A clock's lever passes impulses from an escape wheel to a slow balance on a vertical axis. Origin: the lever's own axis, seen from the front; x right, y up.

- Arbor seat 2.02 mm.
- Escape wheel: centre (0, −8.6), tip radius 6.4, 1 mm thick, in the lever's plane.
- Ruby stones 1 mm thick: entry 1.2 wide, 3.5 long; exit 1 wide, 3.75 long. Their locking corners lie at radius 6.92, 44° and 6.84, 128° from the wheel's centre; their bodies point outward at 68° and 138°. Depth must be adjustable both ways.
- The balance's axis is 30.5 mm behind the lever's rear face. Its 4 mm roller, 5.5 mm in front of that axis, is met at y = 23.65.
- A 0.8 mm guard pin stands upright, 10.3 mm in front of the balance's axis.
- Swing 7° each way, against 2 mm pins at x ±7.3, 10 mm in front of the balance's axis.
- Forces under 0.005 N. It must balance about its axis. 400 a year.

Forces are negligible, but the lever is started and stopped at every beat, so low inertia decides. I use 1 mm 5052-H32 aluminium, laser cut and bent once, with a hard anodised surface where the roller and pins touch.

The wheel and the balance lie in planes at right angles. A 2 mm wide stem rises from the arbor, bends through 90° at the top and runs back to the roller. There it widens into a fork with horns. The slot is 4.4 mm wide, 0.2 mm clear on each side of the roller. The fork is 6.8 mm wide at the banking pins, which leaves the 2.9 mm that 7° needs.

The stones sit in open slots 0.05 mm wider than they are. These are 0.25 mm deeper than the stones' normal seat, so each stone can be set shallower or deeper before it is glued.

The stem and fork would make the lever top-heavy. Two 1.6 mm tails pass either side of the escape wheel, at least 0.4 mm clear of its tips over the whole swing, to a 10.5 mm bob that is centred 22 mm below the axis.

The model, in FreeCAD:

```python
"""Lever."""

from math import atan2, cos, degrees, dist, radians, sin

import FreeCAD as App
import Part
from FreeCAD import Vector

CENTRE_MESH = (0.3, 52, 13, -0.3, 0.3)
ESCAPE_Y = -30.5
PALLET_RISE = 8.6
STONE_L = 2.8
STONE_ROOM = 0.25  # behind each stone in its slot, so that it can be set shallower as well as deeper
STONES = {"entry": (6.92, 44, 24, 1.2, 0.7), "exit": (6.84, 128, 10, 1, 0.95)}
LEVER_T = 1
LEVER_W = 2
FORK_V = 42
FORK_TIP = 5.85
FORK_W = 6.8
ROLLER_D = 4
FORK_PLAY = 0.2
HORN = [(4, -2.05), (4.8, -1.55)]
TAIL, BOB_D = [(8.7, -6), (8.7, -11.5), (0, -22)], 10.5  # two tails pass round the escape wheel to a bob, which poises the lever
GUARD_D = 0.8
GUARD_Y = 10.3


def polar(r, angle, centre=(0, 0)):
    return centre[0] + r * cos(radians(angle)), centre[1] + r * sin(radians(angle))


def bearing(a, b):
    return degrees(atan2(b[1] - a[1], b[0] - a[0]))


def span(mesh):
    return mesh[0] * (mesh[1] + mesh[2]) / 2


CENTRE = (0, 0)
ESCAPE = (0, span(CENTRE_MESH))
PALLET = (0, ESCAPE[1] + PALLET_RISE)


def link(a, b, width):
    length, r = dist(a, b), width / 2
    outline = Part.Wire([
        Part.LineSegment(Vector(0, -r, 0), Vector(length, -r, 0)).toShape(),
        Part.Arc(Vector(length, -r, 0), Vector(length + r, 0, 0), Vector(length, r, 0)).toShape(),
        Part.LineSegment(Vector(length, r, 0), Vector(0, r, 0)).toShape(),
        Part.Arc(Vector(0, r, 0), Vector(-r, 0, 0), Vector(0, -r, 0)).toShape(),
    ])
    solid = Part.Face(outline).extrude(Vector(0, 0, LEVER_T))
    solid.Placement = App.Placement(Vector(a[0], a[1], 0), App.Rotation(Vector(0, 0, 1), bearing(a, b)))
    return solid


def add_angle(length, foot, thickness, width, placement):
    """A bent strip about z: its outer faces run from the origin along +x (length) and +y (foot)."""
    bend = 2 * thickness
    inner = bend - thickness * cos(radians(45))
    outer = bend - bend * cos(radians(45))
    z = -width / 2
    leg = Part.makePolygon([
        Vector(bend, 0, z),
        Vector(length, 0, z),
        Vector(length, thickness, z),
        Vector(bend, thickness, z),
    ])
    inner_arc = Part.Arc(Vector(bend, thickness, z), Vector(inner, inner, z), Vector(thickness, bend, z))
    upright = Part.makePolygon([
        Vector(thickness, bend, z),
        Vector(thickness, foot, z),
        Vector(0, foot, z),
        Vector(0, bend, z),
    ])
    outer_arc = Part.Arc(Vector(0, bend, z), Vector(outer, outer, z), Vector(bend, 0, z))
    outline = Part.Wire([*leg.Edges, inner_arc.toShape(), *upright.Edges, outer_arc.toShape()])
    solid = Part.Face(outline).extrude(Vector(0, 0, width))
    solid.Placement = placement
    return solid


STONE_PLACES = {
    name: App.Placement(
        Vector(*polar(r, a, (0, -PALLET_RISE)), 0),
        App.Rotation(Vector(0, 0, 1), a + lean),
    )
    for name, (r, a, lean, *_) in STONES.items()
}
FORK_RISE, FORK_REACH = FORK_V - PALLET[1], -ESCAPE_Y - FORK_TIP

lever = Part.makeCylinder(2, LEVER_T)
lever = lever.fuse(Part.makeCylinder(BOB_D / 2, LEVER_T, Vector(*TAIL[-1], 0)))
for (name, place), side in zip(STONE_PLACES.items(), (1, -1)):
    width = STONES[name][3]
    heel = place.multVec(Vector(3, width / 2, 0))
    path = [(0, 0.4), (heel.x, heel.y), *[(side * x, v) for x, v in TAIL]]
    for a, b in zip(path, path[1:]):
        lever = lever.fuse(link(a, b, 1.6)).removeSplitter()
    holder = Part.makeBox(3, width + 2.2, LEVER_T, Vector(2.4 - 3 / 2, -2.2 / 2, 0))
    uprights = [e for e in holder.Edges if abs(e.Vertexes[0].Z - e.Vertexes[1].Z) > LEVER_T / 2]
    holder = holder.makeFillet(0.5, uprights)
    holder.Placement = place
    slot = Part.makeBox(STONE_L + STONE_ROOM, width + 0.05, LEVER_T, Vector(0, -0.05 / 2, 0))
    slot.Placement = place
    lever = lever.fuse(holder).removeSplitter().cut(slot).removeSplitter()

corner = App.Placement(
    Vector(0, FORK_RISE + LEVER_T / 2, LEVER_T),
    App.Rotation(Vector(0, -1, 0), Vector(0, 0, -1), Vector(1, 0, 0)),
)
lever = lever.fuse(
    add_angle(FORK_RISE + LEVER_T / 2, FORK_REACH + LEVER_T - 8, LEVER_T, LEVER_W, corner)
).removeSplitter()

notch = ROLLER_D / 2 + FORK_PLAY
half = [(notch, 0), *HORN, (FORK_W / 2, 1.2), (FORK_W / 2, 5.5), (LEVER_W / 2, 8)]
points = [(notch, 1), *half, *[(-x, y) for x, y in half[::-1]], (-notch, 1)]
sides = Part.makePolygon([Vector(x, 0, y) for x, y in points])
arc = Part.Arc(Vector(-notch, 0, 1), Vector(0, 0, 1 + notch), Vector(notch, 0, 1))
fork = Part.Face(Part.Wire([*sides.Edges, arc.toShape()])).extrude(Vector(0, LEVER_T, 0))
fork = fork.translated(Vector(0, FORK_RISE - LEVER_T / 2, -FORK_REACH))
lever = lever.fuse(fork).removeSplitter()

lever = lever.cut(Part.makeCylinder(2 / 2, 4 * LEVER_T, Vector(*CENTRE, -2 * LEVER_T)))
lever = lever.cut(
    Part.makeCylinder(
        (GUARD_D + 0.05) / 2,
        2 * LEVER_T,
        Vector(0, FORK_RISE + LEVER_T, ESCAPE_Y + GUARD_Y),
        Vector(0, -1, 0),
    )
)

result = lever.removeSplitter()
Part.show(result)
```
